- Closes the rear of a sealed sensor case and carries its electrical connector.
- Datum: the outer face; forward, into the case, is positive.
- Connector, stainless: a 15.8 mm base rests on the datum face, and a 9.95 mm pilot reaches 3 mm forward. Its solder cups reach 5.4 mm and must stay accessible from inside.
- Case sleeve, 316L: 25.4 mm outside, with a seat bore of 23.8 mm, 6.5 mm deep.
- A plug on the connector may take 100 N sideways, 31.8 mm behind the datum.
- The joints must keep damp out for life, without seals that age; -40 to +70 °C.
- Connector and sleeve should share one axis.
- 1,000 a year.

Both neighbours are stainless, so 316L and laser welds give a closure with no rubber in it.

It is a simple turned disc. The 25.4 mm rim is 1.5 mm thick and butts on the sleeve's end. A 23.75 mm spigot, 2 mm long, centres it in the seat and lies behind the weld seam. Together they make the plate 3.5 mm thick where the connector is held. The plug's side load bends this joint with 100 N x 31.8 mm = 3.2 N m, which remains to be tested.

The 10 mm bore gives the connector's pilot 0.05 mm of play. Spigot and bore are cut in one chucking, which puts connector and sleeve on one axis. The solder cups stand 1.9 mm beyond the inner face, within reach of an iron.

The chamfer at the weld seam is only 0.15 mm; the other edges have 0.3 mm.

CAD program (OpenSCAD, mm):

```openscad
// Rear closure.

$fn = 96;

SLIP = 0.05;  // play of a spigot in its seat
EDGE = 0.3;  // usual chamfer
SEAM_EDGE = 0.15;  // chamfer at a weld seam
CASE_D = 25.4;
CLOSURE_L = 1.5;
SEAT_D = 23.8;
CLOSURE_SPIGOT_L = 2;
PILOT_D = 10;

// A length of one diameter with its two chamfers; in a bore they are negative.
function land(d, z0, z1, start = 0, end = 0) = [
    if (start != 0) [d - 2 * start, z0],
    [d, z0 + abs(start)],
    [d, z1 - abs(end)],
    if (end != 0) [d - 2 * end, z1]
];

CLOSURE_OUT = concat(
    land(CASE_D, 0, CLOSURE_L, EDGE, SEAM_EDGE),
    land(SEAT_D - SLIP, CLOSURE_L, CLOSURE_L + CLOSURE_SPIGOT_L, 0, EDGE)
);
CLOSURE_IN = land(PILOT_D, 0, CLOSURE_L + CLOSURE_SPIGOT_L, -EDGE, -EDGE);

// The sketch between two profiles.
module half_section(outside, inside) {
    corners = concat(outside, [for (i = [len(inside) - 1 : -1 : 0]) inside[i]]);
    polygon([for (c = corners) [c[0] / 2, c[1]]]);
}

rotate_extrude()
    half_section(CLOSURE_OUT, CLOSURE_IN);
```
